A main post of a machine enclosure, beside its loading opening, that also carries air and safety fittings. Heights are from the floor.

- Stands on the floor and reaches the roof frame's top at 4,750 mm. Kerbs, roof rails and beams, all 63.5 mm deep, are joined to it at foot and top.
- Inner face: a hose reel (7 kg, M8 screws at 3,270 and 3,730) and an air unit (M8 at 2,300 and 2,560, its supply entering from behind at 2,450).
- Emergency stop buttons for 22 mm holes: one inside at 2,100, one outside at 1,700. Each is 22 mm deep behind its face.
- The buttons' cable arrives inside the enclosure near the floor. The air line comes from above. Both should be out of reach of chips.
- Pull on the hose: up to 200 N.
- One per enclosure, six enclosures a year.

Cable and air line need a covered way, and a hollow post is one already. I take 63.5 square tube with a 3.2 wall, as deep as the rails that meet it, sawn to 4,750 and left open at the top for the air line.

The hardest pull is 200 N at the reel, 3,500 up. Held at foot and roof, the post sees 200 x 3.5 x 1.25 / 4.75 = 184 N m, about 13 MPa, and gives about 3 mm.

All holes lie on the middle of a face and are drilled in one jig. Inside there is a 22 hole at 300 for the cable, one at 2,450 behind the air unit, and the button's at 2,100; the outer face has only the button's at 1,700. The four M8 threads are cut straight into the wall. 3.2 mm holds two and a half turns, enough for these light fittings but not for more. It is painted after welding.

The model, in CadQuery:

```python
"""Reel post, lying along x about its middle: its foot is at -x, its inner face at -z."""

import cadquery as cq

SIDES = (-1, 1)
TUBE_WALL, TUBE_CORNER = 3.2, 5
POST = 63.5
WALL_H = 4750
STOP_HOLE = 22.225
STOP_Z = (2100, 1700)
REEL_Z = 3500
REEL_D = 400
AIR_UNIT_Z = 2450
POST_HOLE = 22
POST_HOLE_Z = 300


def box_tube(length, high):
    """Hollow section along x, about its middle."""
    inner = high - 2 * TUBE_WALL
    bore = cq.Workplane("XY").box(length, inner, inner).edges("|X").fillet(TUBE_CORNER - TUBE_WALL)
    return cq.Workplane("XY").box(length, high, high).edges("|X").fillet(TUBE_CORNER).cut(bore)


def cable_post(inside=(), outside=()):
    """A main post with holes (height, diameter) in its inner and outer wall."""
    post = box_tube(WALL_H, POST)
    for way, holes in zip(SIDES, (inside, outside)):
        for z, d in holes:
            post = post.cut(cq.Workplane("XY").center(z - WALL_H / 2, 0).circle(d / 2).extrude(way * POST))
    return post


REEL_SCREWS = (-REEL_D / 2 - 30, REEL_D / 2 + 30)
AIR_UNIT_SCREWS = (-150, 110)

screws = [(REEL_Z + z, 8) for z in REEL_SCREWS] + [(AIR_UNIT_Z + z, 8) for z in AIR_UNIT_SCREWS]

result = cable_post([(POST_HOLE_Z, POST_HOLE), (STOP_Z[0], STOP_HOLE), (AIR_UNIT_Z, POST_HOLE), *screws], [(STOP_Z[1], STOP_HOLE)])
```
